This cover closes the right side and half the top of a cleanroom ball-screw slide. We need 2,400 a year.

Measure from the base's rear end, the centreline and the mounting face.
- Base: 710 mm long between two end plates. Its side lies 45 mm off centre and is 40 mm high. M3 threads sit 10 mm up, at 15 mm and then every 136 mm, six in all.
- A G1/8 port with a 14 mm plug head sits at 395 mm, 12.5 mm up.
- The top must lie at 62 mm. A centred steel strip, 48 mm wide, rests on it. A rubber magnet, 3 x 1.4 mm, holds it down 21.6 mm off centre.
- The carriage's neck is 35 mm wide, and 39 mm below a height of 56.5 mm.
- The motor rises through the top over the first 101.5 mm, and its lid is located by edges 39 mm off centre.

Stay within 52 mm of the centreline.

The section is the same over the whole length, so I extrude it in 6063 and mill the rest. It is an angle with 2 mm walls: one leg lies on the base's side, the other forms the deck at 62 mm. The outside is 47 mm off centre.

The deck ends 18.5 mm off centre. That leaves 1 mm to the carriage's neck and puts 5.5 mm of the strip on the lip. The lip is 3.5 mm thick, because it holds a groove 3.4 mm wide and 1.6 mm deep. The magnet then lies just below the strip's surface and doesn't rub.

The cover is 709.5 mm long, 0.25 mm clear of each end plate, and its foot stands 1 mm above the mounting face. Six countersunk holes keep the screw heads flush. An 18 mm window clears the port's plug. A notch 102.5 mm long, out to 39 mm, lets the motor through; its corner has the cutter's 3 mm radius.

CAD program (CadQuery, mm):

```python
"""Right cover."""

import cadquery as cq

LENGTH, WIDTH, DECK = 730, 94, 62  # x runs from the base's rear end; the deck is the top of the side covers
EDGE_R = 3  # the rounded shoulder that runs round the deck
REAR_DEPTH = 15
FRONT_PLATE = 5
BODY_LENGTH = LENGTH - REAR_DEPTH - FRONT_PLATE
BASE_Y = 45
SIDE_SCREW_XS, SIDE_SCREW_Z = [15 + 136 * k for k in range(6)], 10
SIDE_HOLE = 3.6
SIDE_SINK_D = 6.3
PORT_X = 395
PORT_Z = 12.5
PORT_WINDOW = 18
COVER_T, COVER_FOOT, COVER_GAP = 2, 1, 0.25
COVER_ENDS = (COVER_GAP, BODY_LENGTH - COVER_GAP)  # clear of both end plates
SLOT_Y, LIP_T, LIP_Y = 18.5, 3.5, 25
MAGNET_Y, MAGNET_W, MAGNET_T, MAGNET_PLAY = 21.6, 3, 1.4, 0.2
NOTCH_LENGTH, NOTCH_Y, NOTCH_R = 102.5, 39, 3  # opens the deck under the motor cover


def side_cover_section(side):
    outer, under, lip = WIDTH / 2, DECK - COVER_T, DECK - LIP_T
    near, far, floor = MAGNET_Y - MAGNET_W / 2 - MAGNET_PLAY, MAGNET_Y + MAGNET_W / 2 + MAGNET_PLAY, DECK - MAGNET_T - MAGNET_PLAY
    corners = [
        (BASE_Y, COVER_FOOT, 0.5), (outer, COVER_FOOT, 0.5), (outer, DECK, EDGE_R), (far, DECK), (far, floor), (near, floor), (near, DECK),
        (SLOT_Y, DECK, 0.5), (SLOT_Y, lip, 0.5), (LIP_Y, lip, 1), (LIP_Y + LIP_T - COVER_T, under, 1), (BASE_Y, under, EDGE_R - COVER_T)]
    return [(side * c[0], *c[1:]) for c in corners]


corners = side_cover_section(-1)
cover = (
    cq.Workplane("YZ", origin=(COVER_ENDS[0], 0, 0))
    .polyline([c[:2] for c in corners])
    .close()
    .extrude(COVER_ENDS[1] - COVER_ENDS[0])
)
for y, z, *radius in corners:
    if radius:
        corner = cq.selectors.NearestToPointSelector((BODY_LENGTH / 2, y, z))
        cover = cover.edges("|X").edges(corner).fillet(radius[0])

notch = (
    cq.Workplane("XY")
    .box(NOTCH_LENGTH + 1, NOTCH_Y, 2 * LIP_T, centered=False)
    .translate((-1, -NOTCH_Y, DECK - 2 * LIP_T))
    .edges("|Z and >X and <Y")
    .fillet(NOTCH_R)
)
cover = cover.cut(notch)

result = (
    cover
    .copyWorkplane(cq.Workplane("XZ", origin=(0, -WIDTH / 2, 0)))
    .pushPoints([(x, SIDE_SCREW_Z) for x in SIDE_SCREW_XS])
    .cskHole(SIDE_HOLE, SIDE_SINK_D, 90)
    .copyWorkplane(cq.Workplane("XZ", origin=(0, -WIDTH / 2, 0)))
    .pushPoints([(PORT_X, PORT_Z)])
    .hole(PORT_WINDOW)
)
```
